- Keeps cardboard dust out of a plain bearing that slides along a tube, and keeps its grease in.
- Datum: the floor of its seat in the bearing's outer end. The seat is 31 mm in diameter and 2.8 mm deep.
- A flat spacer, bored 29 mm, closes the seat.
- The tube is 27.8 mm outside, ground stainless steel.
- Motion: 200 mm strokes both ways, up to 400 mm/s. Drag should be small.
- Mineral grease, 0 to 50 °C.
- 6,000 a year.

Grease and moderate heat point to nitrile, moulded because a thin lip can't be cut cleanly from sheet. The mould parts at the outer face, where the lip's edge lies, so its core must be one piece with the plate on that side and meet the other half at the inner face. The bore's flash then forms at the 29 mm end, clear of the tube, and the lip stretches 6% to come off the core.

The ring is 31.2 mm outside, 0.2 mm over its seat, so it grips there. It is 2.5 mm wide, which leaves 0.3 mm of the seat's depth free for the rubber to move.

Only the lip touches the tube. It is 27.3 mm across when free, 0.25 mm a side under the tube's size, and the seat presses the ring in by another 0.1 mm a side. So the rubber at the lip is squeezed by 0.35 mm of its 1.95 mm, or 18%. It sits at the outer face, where it meets the dust first, and its edge is only 0.3 mm wide, to keep drag down. Behind it the bore slopes back to 29 mm and leaves a small room that holds grease.

The part in FreeCAD (millimetres):

```python
"""Wiper. Its lip keeps dirt out, and the room behind the lip keeps the grease in."""

import FreeCAD as App
import Part
from FreeCAD import Vector

TUBE_D = 27.8
WIPER_SEAT_D = 31
WIPER_D, WIPER_W = WIPER_SEAT_D + 0.2, 2.5  # free sizes, squeezed 18% between seat and tube
WIPER_BORE, WIPER_LIP_D, WIPER_LIP_W, WIPER_HEEL = 29, TUBE_D - 0.5, 0.3, 1  # the lip presses on the tube

points = [
    Vector(WIPER_BORE / 2, 0, 0),
    Vector(WIPER_D / 2, 0, 0),
    Vector(WIPER_D / 2, 0, WIPER_W),
    Vector(WIPER_LIP_D / 2, 0, WIPER_W),
    Vector(WIPER_LIP_D / 2, 0, WIPER_W - WIPER_LIP_W),
    Vector(WIPER_BORE / 2, 0, WIPER_HEEL),
]
profile = Part.Face(Part.makePolygon(points + points[:1]))
wiper = profile.revolve(Vector(0, 0, 0), Vector(0, 0, 1), 360)

result = wiper
Part.show(result)
```
